- Playing surface of one half of a table tennis table, for dry halls. Even bounce; 800 N from a sitter.
- Finished half: 1362 x 1525 mm, including a 1 mm strip glued to each edge.
- Weight limit 33 kg.
- Everything hangs from its underside on screws that reach up to 15 mm in. Positions are (distance from the finished net edge; distance to both sides of the centre line), in mm.
- 3.5 mm screws, for steel edge rails: (122.5, 502.5, 882.5, 1262.5; 752) and (10.5, 1351.5; 200, 600).
- 4.2 mm screws, for brackets and fittings: (415, 437, 459, 481; 715.2), (1179, 1201, 1223, 1245; 690.1), (43, 81; 681, 733), (1348; 748.5), and on one side only (1282; 597.5, 700.5), the left as seen from above, facing the net.
- 40,000 a year.

The thickness is settled from both sides. Screws reach 15 mm in, so a 16 mm board would leave 1 mm over their tips and they could mark the playing face. At 25 mm the board would weigh 38.8 kg. I take 19 mm MDF: 1.360 x 1.523 x 0.019 m x 750 kg/m³ = 29.5 kg. MDF is also even throughout, which suits the bounce, and it takes paint well.

The core is cut to 1360 x 1523 mm, so that the 1 mm strips bring it to size. A router trims the outline and drills all 44 pilot holes from below in the same clamping, which keeps the fittings square to the edges.

The pilots are 2.3 mm for the 3.5 mm screws and 2.75 mm for the 4.2 mm ones. They are 16 mm deep and leave 3 mm of board above. Paint follows, and then the edging.

The part in FreeCAD (millimetres):

```python
"""Board, without its edge strips.

The origin is the middle of the underside, with the playing face up at Z = 19. The finished net edge is at X = 681, and the holes on one side only are toward +Y.
"""

import FreeCAD as App
import Part
from FreeCAD import Vector

END_X, BOARD_W, BOARD_T = -1370, 1525, 19
NET_GAP = 8  # board edge to the net's plane, so that the halves clear each other as they swing
BOARD_L, EDGE_Y = -END_X - NET_GAP, BOARD_W / 2
EDGING = {"type": "rect", "w": BOARD_T, "h": 1}
CORE_L, CORE_W = BOARD_L - 2 * EDGING["h"], BOARD_W - 2 * EDGING["h"]
APRON = {"type": "box", "w": 30, "h": 15, "wall": 1, "r": 2}
APRON_IN = 10.5
PLUG_T = 2.5
APRON_Y = EDGE_Y - APRON_IN
APRON_START = NET_GAP + PLUG_T
GUARD_IN = 14
SIDE_SCREWS, CROSS_SCREWS = (120, 500, 880, 1260), (-600, -200, 200, 600)
BOX_TOWERS = ((80, -62), (80, -165))
PILOT_DEPTH = 16
WASHER_T = 1.6
BRACKET_HOLES = [(x, 14) for x in (-33, -11, 11, 33)]
LEG = {"type": "box", "w": 20, "h": 35, "wall": 1.2, "r": 4}
LEG_X = 1220
LEG_Y = 657
STRUT_WALL = 1.2
STRUT_X = 456
STRUT_Y = 732
GUIDE_X = 70
PIN_PLATE_W = 74
PIN_PLATE_HOLES = [(x, y) for x in (-19, 19) for y in (-26, 26)]


def hung(x, y, way):
    """The screw places of a bracket under the board, with its foot toward way x Y."""
    return [(x - way * hole_x, y + way * hole_y) for hole_x, hole_y in BRACKET_HOLES]


SIDES = (-1, 1)
STRUT_BRACKETS = [hung(-STRUT_X, s * (STRUT_Y - STRUT_WALL - WASHER_T), -s) for s in SIDES]
LEG_BRACKETS = [hung(-LEG_X, s * (LEG_Y + LEG["h"] / 2 + WASHER_T), s) for s in SIDES]
GUARDS = [(END_X + GUARD_IN, s * (EDGE_Y - GUARD_IN)) for s in SIDES]
END_APRON_X, RAIL_X = END_X + APRON_IN, -NET_GAP - APRON_IN
APRON_SCREWS = [(-APRON_START - x, s * APRON_Y) for s in SIDES for x in SIDE_SCREWS]
APRON_SCREWS += [(x, y) for x in (END_APRON_X, RAIL_X) for y in CROSS_SCREWS]
BOARD_SCREWS = GUARDS + [place for bracket in STRUT_BRACKETS + LEG_BRACKETS for place in bracket]
BOARD_SCREWS += [(END_X + x, EDGE_Y + y) for x, y in BOX_TOWERS]
PIN_PLATES = [(-GUIDE_X, s * (APRON_Y - (APRON["h"] + 1 + PIN_PLATE_W) / 2)) for s in SIDES]
PLATE_SCREWS = [(x + hole_x, y + hole_y) for x, y in PIN_PLATES for hole_x, hole_y in PIN_PLATE_HOLES]
PILOTS = {d: [(x + NET_GAP + BOARD_L / 2, y) for x, y in screws] for d, screws in ((2.3, APRON_SCREWS), (2.75, BOARD_SCREWS + PLATE_SCREWS))}

board = Part.makeBox(CORE_L, CORE_W, BOARD_T, Vector(-CORE_L / 2, -CORE_W / 2, 0))
for d, places in PILOTS.items():
    board = board.cut([Part.makeCylinder(d / 2, PILOT_DEPTH, Vector(x, y, 0)) for x, y in places])

result = board
Part.show(result)
```
